A short shaft carries a switch handle's torque through an enclosure's end wall, 21 N·m at most over a swing of 36 degrees. It runs greased in a boss with an 18 mm bore that reaches from 24.5 mm inside the wall's outer face to 4.5 mm outside it, with a 1 mm wave washer on the outer end. Two levers, each 3 mm thick, go on outside and one of 3 mm inside; all three must keep their angles to each other and come off for service. Make 2,000 a year.

Squares at both ends carry the torque without keys or pins, and each lever lifts off after one screw. The hub is turned from free-cutting steel, and the squares are then milled in line with each other, which fixes the levers' angles.

The bearing is 17.9 mm across, 0.1 mm under the bore. The squares are 14 mm, with corners left round on the bearing's diameter, so the hub still slides through its boss. Torsion in a square is about 21,000 / (0.208 x 14³) = 37 MPa.

The round part is 30 mm long: the boss's 29 mm plus the wave washer. Its shoulders seat the levers. Each square ends 0.5 mm below the levers' faces, so the end screws clamp the levers against the shoulders and not against the hub. One M6 thread runs right through and serves both screws. Both ends have a 0.5 mm chamfer to lead into the bore.

CAD program (build123d, mm):

```python
"""Hub. It runs greased in its boss. Squares at both ends carry the torque; the outer one takes drive cam and handle."""

from build123d import *

HEAVY = 3
CHAMFER = 0.5
HUB_D = 18
SQUARE = 14
HUB_OUT, HUB_IN, RECESS = 5.5, 24.5, 0.5  # the hub's shoulders, and its ends below the levers' faces
BOTTOM = (Align.CENTER, Align.CENTER, Align.MIN)
outer = 2 * HEAVY
inner = HEAVY

with BuildPart() as hub:
    with Locations((0, 0, RECESS - HUB_IN - inner)):
        Cylinder((HUB_D - 0.1) / 2, HUB_IN + HUB_OUT + outer + inner - 2 * RECESS, align=BOTTOM)
    chamfer(hub.edges().filter_by(GeomType.CIRCLE), CHAMFER)
    with BuildSketch(Plane.XY.offset(HUB_OUT), Plane.YX.offset(HUB_IN)):
        Circle(HUB_D / 2)
        Rectangle(SQUARE, SQUARE, mode=Mode.SUBTRACT)
    extrude(amount=outer + inner, mode=Mode.SUBTRACT)
    Hole(6 / 2)

result = hub.part
```
